Halfway along a helicopter's tail, a thin two-part fairing needs support from the tube inside it. The same part guides a control rod and a cable.

Position from the tube's axis: x to port, z up.

- Tube: 30 mm outside, smooth aluminium; it may not be drilled here.
- Fairing: 1.2 mm skin, tapering aft. Inside it is about 70 mm wide and reaches about 32 mm below and 43 mm above the axis; its surface is given.
- One M3 screw on each side, square to the skin at z = −7, into brass inserts of 4 mm.
- Control rod: 5 mm, along the tube at x = −25.4, z = 9. It pushes with up to 100 N. The next guides are 234 mm ahead and 208 mm behind.
- Cable: 2 mm, at x = 22, z = 8.
- Light: it sits 850 mm behind the mast.
- 40 a year.

The outer edge must follow a skin that curves and tapers, and the screw bosses stand square to it. Printing in PA12 powder gives that shape directly, without a tool for 40 pieces.

The body is a web only 3 mm thick, because so far aft each gram counts. As drawn it ends 0.05 mm short of the skin. Powder printing holds only about ±0.3 mm, so the edge can stand 0.25 mm proud; it is then filed until the fairing closes without strain. Round the tube it widens to a hub 12 mm long and 34 mm across. The bore is drawn at 30.3 mm, which leaves room for glue, since the tube may not be drilled. Printed 0.3 mm small it would leave none, so a tight bore is sanded until it slides loosely on the tube. The longer hub helps to keep the web square, but 0.3 mm of play over 12 mm still lets it lean 1.4°, or 0.9 mm at the screws, and twice that if the bore prints 0.3 mm large. So both halves of the fairing are screwed on to hold it true while the glue sets.

Two 9 mm bosses, trimmed to the skin's inside, hold the inserts in 4 mm holes. The rod's hole is 7.5 mm: 1.25 mm all round lets the rod slide freely, yet stops it from bowing further here. A 5 mm hole passes the cable.

CAD program (build123d, mm):

```python
"""Middle former, placed as in the helicopter: the mast stands at x = y = 0, +y points aft, and the tube's axis lies at x = 0, z = 565. The web's middle is at y = 850."""

import math
from bisect import bisect
from functools import cache
from itertools import pairwise
from build123d import *

X, Y, Z = Vector(1, 0, 0), Vector(0, 1, 0), Vector(0, 0, 1)
BOOM_Z = 565
TAIL_Y = 1405.6
FRAME_X, PLATE_T = 57, 2  # the helicopter's frame, which holds the rod's servo: half its inside width, and its plates' thickness
LOWER_BALL_R = 45
BALL_HALF = 5
SERVO_Z, SERVO_HORN, SHORT_HORN, SERVO_BALL = 605, 25, 15, 12
SERVO_AZIMUTHS = ((-90, 1), (30, 1), (150, -1))  # of the main rotor's three servos; the control rod's servo is the fourth in the list of places below
BRACKET_T = 8
THROTTLE_Z = 500
THROTTLE_SERVO_Y = -292
TAIL_SERVO_Y = 205
LINK_T = 4
BOOM_D = 30
FORMER_Y = (382, 850, 1266)
FORMER_T = 3
FORMER_HUB = 12
FORMER_GAP = 0.05
FAIRING_SCREW_Z = 558
ROD_GUIDE_BORE = 7.5
RING_S = 39
RING_BALL_R = 16
CRANK_ARMS = (20, 15)


def at(point, z=Z, x=None):
    return Plane(point, x_dir=x, z_dir=z).location


def spot(place, *point):
    return (place * Pos(*point)).position


def heading(place, way):
    return spot(place, way) - place.position


def hole(d, depth, way, *points):
    """Drills from each point along way."""
    with Locations(*(at(p, way) for p in points)):
        Cylinder(d / 2, depth, align=(Align.CENTER, Align.CENTER, Align.MIN), mode=Mode.SUBTRACT)


def plate(points, radius=0, plane=Plane.XY):
    """An outline with rounded corners."""
    area = sum(a[0] * b[1] - a[1] * b[0] for a, b in pairwise([*points, points[0]]))
    with BuildSketch(plane) as outline:
        Polygon(*(points if area > 0 else points[::-1]), align=None)
        if radius:
            fillet(outline.vertices(), radius)
    return outline.sketch


def both(half):
    """An outline from its half on +x."""
    return [*half, *((-x, y) for x, y in half[::-1] if x)]


FAIRING_SKIN = 1.2
NOSE_Y, NOSE_Z, NOSE_RAKE, END_R = -491, 515, 24, 9
JOINT_Y, TAIL_END = 372, 1442
BODY_ROWS = [
    (-505, 510, 16, 40, 92, 505, 2, 104, 490, 476, 96, 462),
    (-447, 543, 16, 40, 91, 538, 5, 108, 515, 484, 96, 464),
    (-410, 562, 16, 40, 91, 557, 6, 113, 530, 490, 97, 464),
    (-378, 580, 16, 40, 91, 575, 6, 118, 543, 484, 97, 434),
    (-342, 600, 16, 40, 92, 595, 6, 123, 558, 478, 99, 402),
    (-294, 626, 16, 40, 92, 620, 7, 129, 578, 476, 106, 395),
    (-230, 656, 20, 44, 92, 641, 7, 135, 597, 476, 113, 391),
    (-170, 680, 25, 50, 92, 656, 7, 138, 610, 476, 117, 388),
    (-110, 699, 33, 56, 90, 667, 2, 140, 618, 476, 119, 385),
    (-40, 711, 43, 63, 88, 674, 1, 140, 622, 476, 119, 385),
    (30, 716, 45, 65, 86, 676, 1, 140, 620, 478, 118, 388),
    (96, 718, 40, 60, 82, 672, 1, 139, 610, 482, 114, 394),
    (144, 689, 32, 50, 74, 655, 1, 133, 602, 488, 109, 402),
    (200, 685, 30, 46, 66, 648, 1, 123, 598, 500, 103, 412),
    (258, 684, 28, 43, 59, 646, 1, 107, 596, 515, 92, 423),
    (326, 682, 24, 38, 50, 644, 1, 84, 596, 530, 66, 457),
    (370, 651, 18, 31, 44, 639, 1, 72, 596, 540, 52, 475),
    (400, 644, 15, 27, 39, 634, 1, 66, 595, 546, 46, 483),
    (480, 636, 12, 22, 32, 628, 1, 54, 592, 554, 35, 501),
    (600, 625, 10, 18, 27, 618, 1, 44, 588, 559, 28, 519),
    (645, 622, 10, 17, 26, 615, 1, 42, 587, 560, 27, 523),
    (690, 619, 10, 17, 34, 611, 1, 42, 600, 561, 26, 526),
    (750, 615, 9, 16, 23, 609, 1, 38, 584, 562, 24, 530),
    (950, 604, 8, 14, 21, 599, 1, 35, 580, 562, 22, 535),
    (1150, 596, 8, 14, 21, 592, 1, 33, 578, 561, 21, 536),
    (1270, 595, 8, 14, 21, 591, 1, 32, 578, 560, 22, 536),
    (1370, 599, 8, 14, 21, 595, 1, 32, 581, 556, 25, 537),
    (1465, 597, 8, 14, 21, 593, 1, 28, 581, 558, 24, 543),
]
CORNER_EASE = (12, 12, 5, 5, 45, 50, 16)
RIM_SCREW_Y = 362


def row_at(y):
    """The half section at y, on curves through the rows that never overshoot them."""
    k = min(max(bisect([r[0] for r in BODY_ROWS], y) - 1, 0), len(BODY_ROWS) - 2)
    rate = lambda i: [(v - u) / (BODY_ROWS[i + 1][0] - BODY_ROWS[i][0]) for u, v in zip(BODY_ROWS[i], BODY_ROWS[i + 1])]
    slope = lambda i: [2 * p * q / (p + q) if p * q > 0 else 0 for p, q in zip(rate(max(i - 1, 0)), rate(min(i, len(BODY_ROWS) - 2)))]
    a, b = BODY_ROWS[k : k + 2]
    h = b[0] - a[0]
    t = (y - a[0]) / h
    return [(1 + 2 * t) * (1 - t) ** 2 * u + t * (1 - t) ** 2 * h * p + t * t * (3 - 2 * t) * v + t * t * (t - 1) * h * q for u, v, p, q in zip(a, b, slope(k), slope(k + 1))]


def poles_at(y):
    """Poles of the half section's spline from the ridge down to the keel; every side has draft toward +x."""
    _, top, ridge, foot, deck_x, deck, step, wide, shoulder, waist, hem_x, hem = row_at(y)
    crown = min(3, (top - deck) / 4)
    xz = [(0, top), (ridge, top - crown), (foot, deck + 1.7 * crown), (deck_x, deck), (deck_x + 4, deck - step - 1), (wide - 1, 0.7 * shoulder + 0.3 * deck), (wide, waist), (hem_x, hem), (0, hem - 0.05 * hem_x)]
    edge = END_R - math.sqrt(END_R**2 - max(END_R - 0.6 - min(y - NOSE_Y, TAIL_END - y), 0) ** 2)  # nose and tail are rounded off
    middle = (top + hem) / 2
    c = [Vector(x * (1 - edge / wide), 0, middle + (z - middle) * (1 - edge / (top - middle))) for x, z in xz]
    toward = lambda p, q, ease: p + (q - p) * min(ease / (q - p).length, 0.4)
    poles = [c[0] - (c[1] - c[0]) * (6 / c[1].X)]
    for before, corner, after, ease in zip(c, c[1:], c[2:], CORNER_EASE):
        poles += [toward(corner, before, ease), corner, toward(corner, after, ease)]
    return poles + [c[-1] - (c[-2] - c[-1]) * (6 / c[-2].X)]


def raked(p, y):
    """Puts a pole at y; toward the ends the sections lean as the nose and tail faces do."""
    nose, tail = ((1 + math.cos(math.pi * min(max(d, 0) / 100, 1))) / 2 for d in (y - NOSE_Y, TAIL_END - y))
    return Vector(p.X, y + nose * ((NOSE_Z - p.Z) * math.tan(math.radians(NOSE_RAKE)) + 0.05 * p.X) - tail * 0.08 * p.X, p.Z)


def half_section(y, wall):
    """The poles at y, moved in by wall square to the surface."""
    poles, before, after = poles_at(y), poles_at(y - 0.3), poles_at(y + 0.3)
    out = []
    for k, p in enumerate(poles):
        near = poles[max(k - 1, 0) : k + 2]
        ways = [(b - a).normalized() for a, b in zip(near, near[1:])]
        along = sum(ways, Vector()).normalized()
        inward = Vector(along.Z, 0, -along.X)
        normal = (raked(p + along, y) - raked(p, y)).cross(raked(after[k], y + 0.3) - raked(before[k], y - 0.3)).normalized()
        q = p + inward * (wall / abs(normal.dot(raked(p + inward, y) - raked(p, y))) / along.dot(ways[0]))
        out.append(raked(Vector(q.X if 0 < k < len(poles) - 1 else -6 - wall, 0, q.Z), y))
    return out


def half_body(stations, wall):
    wires = []
    for y in stations:
        poles = half_section(y, wall)
        spans = len(poles) - 3
        wires.append(Wire([Edge.make_bspline(poles, [0] * 3 + list(range(spans + 1)) + [spans] * 3, 3), Edge.make_line(poles[-1], poles[0])]))
    return Solid.make_loft(wires)


def stations(end, far, wall, step):
    """Places for sections: close together round the rounded end, then at even steps."""
    way = math.copysign(1, far - end)
    near = [wall + d for d in (0, 0.8, 2, 3.8, 6.2, 9.5, 14, 20, 28)]
    count = round((abs(far - end) - near[-1]) / step)
    return [end + way * d for d in near + [near[-1] + (abs(far - end) - near[-1]) * (k + 1) / count for k in range(count)]]


@cache
def outline_at(y):
    """The half section as points (x, z) from the ridge down."""
    curve = [complex(p.X, p.Z) for p in poles_at(y)]
    for _ in range(4):
        curve = [p for a, b, c in zip(curve, curve[1:], curve[2:]) for p in ((a + b * 6 + c) / 8, (b + c) / 2)]
    return [(p.real, p.imag) for p in curve]


def side_x(y, z):
    """Half width of the skin at a place on its side."""
    return next(xa + (xb - xa) * (za - z) / (za - zb) for (xa, za), (xb, zb) in pairwise(outline_at(y)) if za >= z > zb)


@cache
def fairing_form(wall):
    return half_body(stations(TAIL_END, JOINT_Y - 12 - wall, wall, 20), wall)


def block(x, y, z, radius=0, mode=Mode.ADD):
    """A box between limits, with its upright edges rounded."""
    extrude(plate([(x[0], y[0]), (x[1], y[0]), (x[1], y[1]), (x[0], y[1])], radius, Plane.XY.offset(z[0])), z[1] - z[0], dir=Z, mode=mode)


def boss(d, length, way, *points):
    with Locations(*(at(p, way) for p in points)):
        Cylinder(d / 2, length, align=(Align.CENTER, Align.CENTER, Align.MIN))


def fairing_screw(y, side=1):
    """Where the skin is screwed to a former at y, +z square to it"""
    z = FAIRING_SCREW_Z
    return at((side * side_x(y, z), y, z), (side * 4, side_x(y - 2, z) - side_x(y + 2, z), side_x(y, z - 2) - side_x(y, z + 2)))


def pushrod_at(y):
    a, b = TAIL_HORN_BALL, CRANK_BALL
    return a + (b - a) * ((y - a.Y) / (b.Y - a.Y))


def insert_boss(place):
    boss(9, 11, heading(place, -Z), place.position)


TAIL_SERVO_Z = BOOM_Z + RING_BALL_R - LINK_T / 2 - BALL_HALF - SHORT_HORN


def radial(azimuth):
    return X.rotate(Axis.Z, azimuth)


SERVO_PLACES = [at(radial(a) * (LOWER_BALL_R + SERVO_HORN) + radial(a + 90) * (s * SERVO_BALL) + Z * SERVO_Z, radial(a + 90) * -s, -radial(a)) for a, s in SERVO_AZIMUTHS]
SERVO_PLACES += [at((-FRAME_X + BRACKET_T + 10, TAIL_SERVO_Y, TAIL_SERVO_Z), X, Y), at((-FRAME_X - PLATE_T - BRACKET_T - 10, THROTTLE_SERVO_Y, THROTTLE_Z), -X, -Y)]
CRANK_PIVOT = Vector(-RING_S, TAIL_Y - CRANK_ARMS[0], BOOM_Z + RING_BALL_R - LINK_T / 2)  # on its underside
CRANK_BALL = CRANK_PIVOT + Vector(CRANK_ARMS[1], 0, -BALL_HALF)
TAIL_HORN_BALL = spot(SERVO_PLACES[3], 0, 0, SERVO_BALL) + Z * SHORT_HORN
y = FORMER_Y[1]
windows = ()
rim = None

rod, room = pushrod_at(y) - Vector(0, 0, BOOM_Z), fairing_form(FAIRING_SKIN + FORMER_GAP)
with BuildPart() as ring_:
    block((0, 100), (y - FORMER_T / 2, y + FORMER_T / 2), (450, 680))
    insert_boss(fairing_screw(y))
    add(room, mode=Mode.INTERSECT)
    if rim:
        add(rim)
    for place in map(fairing_screw, [y, RIM_SCREW_Y] if rim else [y]):
        hole(4, 8.5, heading(place, -Z), place.position)
    mirror(about=Plane.YZ)
    boss(BOOM_D + 4, FORMER_HUB, Y, (0, y - FORMER_HUB / 2, BOOM_Z))
    with BuildSketch(Plane((0, y, BOOM_Z), X, -Y)):
        Circle(BOOM_D / 2 + 0.15)
        with Locations((rod.X, rod.Z)):
            Circle(ROD_GUIDE_BORE / 2)
        with Locations((22, 8)):
            Circle(2.5)
        for window in windows:
            add(plate(both(window), 8))
    extrude(amount=FORMER_HUB / 2, both=True, mode=Mode.SUBTRACT)

result = ring_.part
```
